- Gives the hinge screws of a steel hood something to bite in; the hood's own sheet is only 2 thick.
- Datum: the hinge pin's line, y = 0, positive toward the hood; x = 0 at mid-width; z = 0 at the sheet's underside.
- Two hinges, each with a leaf 6 thick on top of the sheet and two countersunk M6 x 16 screws: x = ±287 and ±323, y = 20.
- Two ribs, 45 deep under the sheet, start at y = 5. Their inner faces are at x = ±413.
- Gas springs push on the ribs with 350 N each, and the hinges hold against them.
- Keep above z = -45 and between y = 3 and 60.
- 60 a year. No room for a spanner from below once the hood is fitted.

The screws need thread, and the hinges need a stiff bar between the ribs. A standard angle of 40 x 40 x 6 in S235 gives both. It is sawn to 826, to fit between the ribs, and welded to them and to the sheet.

The level leg lies under the sheet from y = 5 to 45. Its four M6 holes are tapped 25 from the corner, which puts them at y = 20. Each screw has 8 left after leaf and sheet, so it fills the 6 mm of thread and comes 2 through. No nuts are needed.

The other leg points down at the front edge and stays within the ribs' depth. It takes the bending: each hinge is 108 from its rib, and 350 N x 108 mm = 38 N m. On a section modulus of about 2.3 cm³ that is 17 MPa.

The rail is powder coated with the hood.

CAD program (CadQuery, mm):

```python
"""Hood rail, drawn upside down: its corner lies on the x axis, the level leg runs toward +y and the other leg up.

In the brief's datum the corner is at y = 45, z = 0: the brief's y is 45 - y here, and its z is -z here.
"""

import cadquery as cq

WIDTH = 1400
CABINET_W = 490
CHAMBER_W = WIDTH - CABINET_W
SHEET = 2
PLATE = 6
HINGE_PITCH = 610
HINGE_SCREWS = (36, 20)  # apart, and from the pin
ANGLE = 40
ANGLE_HOLE = 25
POST = 40
INSIDE_X = CHAMBER_W / 2 - SHEET
RIB_X = INSIDE_X - POST
HINGE_XS = [i * HINGE_PITCH / 2 + j * HINGE_SCREWS[0] / 2 for i in (-1, 1) for j in (-1, 1)]
length = 2 * RIB_X
tapped = HINGE_XS

bar = (
    cq.Workplane("YZ")
    .polyline([(0, 0), (ANGLE, 0), (ANGLE, PLATE), (PLATE, PLATE), (PLATE, ANGLE), (0, ANGLE)])
    .close()
    .extrude(length / 2, both=True)
    .copyWorkplane(cq.Workplane("XY", origin=(0, 0, PLATE)))
    .pushPoints([(x, ANGLE_HOLE) for x in tapped])
    .hole(6)
)

result = bar
```
